One side of a robot pedestal's cover, with access to the lift drive inside. Positions are (y, z), from the floor below the column's axis. The front and rear sheets welded to it run from (−445, 885) by (−870, 140) to (−870, 38), and from (385, 885) by (980, 140) to (980, 38). The top sheet, at 900, is welded to it too, and folds down to meet them with an outer radius of 3.9 mm. A base plate inside has M6 threads in its edge at z = 50 and y = −780, −200, 400 and 900. Frame posts, 50 mm wide, stand 12 mm behind the panel at y = −330 and 260. A removable door covers y = −352 to 282 and z = 150 to 775. It has two headed studs, 8 mm thick with 12 mm heads, at (−330, 640) and (260, 640), and four M6 screws at y = −330 and 260, z = 200 and 725. A key switch with a 16 mm neck sits at (−23, 856). A gear motor 333 mm long must fit through. The hall is dry; 500 a year.

The panel needs no bends, because the sheets welded along its edges stiffen it. It is cut flat from 1.9 mm 304, and its edges and seams are dressed after welding.

The door opening is 538 × 575 mm. It fills the space between the frame posts, and the 333 mm motor passes with room to turn it. A border stays under the door, 48 mm at the sides and 25 mm above and below.

The door's studs drop into two keyholes: a 14 mm eye for the head above an 8.4 mm neck. The door hangs there while its screws are put in. Threads cut in 1.9 mm sheet would strip, so 8.7 mm holes take pressed-in M6 nuts. The 12 mm in front of the posts leaves room for them and the screws' ends.

Along the bottom, four upright slots of 6.6 × 11 mm let the welded cover settle in height before it is screwed down.

The model, in CadQuery:

```python
"""Right panel, drawn flat: x is the cover's y, and y is its height z. The inner face is at z = 0 here, the outer face at 1.9."""

import cadquery as cq

CLEARANCE = {2.5: 2.9, 3: 3.4, 4: 4.5, 5: 5.5, 6: 6.6, 8: 9, 10: 11, 12: 13.5, 16: 17.5}
CABINET_TOP = 900
CABINET_Y, SKIRT_Y, SKIRT_Z = (-445, 385), (-870, 980), 140
SKIN_T, SKIN_R, LIP = 1.9, 2, 15
BASE_Z, BASE_T, SKIRT_LAP = 42, 15.88, 4
POST_Y = (-330, 260)
SKIRT_SLOT = 11
SKIRT_SCREW_Y = (-780, -200, 400, 900)
DOOR_Y, DOOR_Z, DOOR_LAP = (-352, 282), (150, 775), 48
DOOR_SCREW_Z = (200, 725)
HOOK_Z, HOOK_DROP, HOOK_D, HOOK_HEAD = 640, 14, 8, 12  # the door hangs in two keyholes
LOCK_AT = (-23, 856)
DOOR_SCREWS = [(y, z) for y in POST_Y for z in DOOR_SCREW_Z]

TOP_LINE = [(CABINET_Y[1], CABINET_TOP), (CABINET_Y[0], CABINET_TOP)]
FRONT_LINE = [(CABINET_Y[0], CABINET_TOP - LIP - 0.3), (SKIRT_Y[0], SKIRT_Z), (SKIRT_Y[0], BASE_Z - SKIRT_LAP)]
REAR_LINE = [(SKIRT_Y[1], BASE_Z - SKIRT_LAP), (SKIRT_Y[1], SKIRT_Z), (CABINET_Y[1], CABINET_TOP - LIP - 0.3)]
SIDE_OUTLINE = [*REAR_LINE, *TOP_LINE, *FRONT_LINE]
HOOKS, CLINCH_HOLE = [(y, HOOK_Z) for y in POST_Y], 8.7


def skirt_slots():
    """Long in the drawing's y, which is upright on the cover."""
    width = CLEARANCE[6]
    return (
        cq.Workplane("XY")
        .pushPoints([(y, BASE_Z + BASE_T / 2) for y in SKIRT_SCREW_Y])
        .rect(width, SKIRT_SLOT)
        .extrude(SKIN_T)
        .edges("|Z")
        .fillet(width / 2 - 0.3)
    )


def door_opening():
    return (
        cq.Workplane("XY")
        .center(sum(DOOR_Y) / 2, sum(DOOR_Z) / 2)
        .rect(DOOR_Y[1] - DOOR_Y[0] - 2 * DOOR_LAP, DOOR_Z[1] - DOOR_Z[0] - 2 * 25)
        .extrude(SKIN_T)
        .edges("|Z")
        .fillet(15)
    )


def keyhole():
    neck, eye = HOOK_D / 2 + 0.2, HOOK_HEAD / 2 + 1
    side = [(neck, -HOOK_D / 2), (neck, HOOK_DROP - eye), (eye, HOOK_DROP - eye), (eye, HOOK_DROP + eye)]
    return (
        cq.Workplane("XY")
        .polyline(side + [(-a, b) for a, b in side[::-1]])
        .close()
        .extrude(SKIN_T)
        .edges("|Z and (not <Y) and (not >Y)")
        .fillet(1)
        .edges("|Z and (<Y or >Y)")
        .fillet(HOOK_D / 2)
    )


def make_right_panel():
    panel = (
        cq.Workplane("XY")
        .polyline(SIDE_OUTLINE)
        .close()
        .extrude(SKIN_T)
        .edges("|Z and >Y")
        .fillet(SKIN_R + SKIN_T)
        .faces(">Z")
        .workplane(origin=(0, 0, 0))
        .pushPoints([LOCK_AT])
        .hole(CLEARANCE[16])
        .faces(">Z")
        .workplane(origin=(0, 0, 0))
        .pushPoints(DOOR_SCREWS)
        .hole(CLINCH_HOLE)
        .cut(skirt_slots())
        .cut(door_opening())
    )
    for y, z in HOOKS:
        panel = panel.cut(keyhole().translate((y, z, 0)))
    return panel


result = make_right_panel()
```
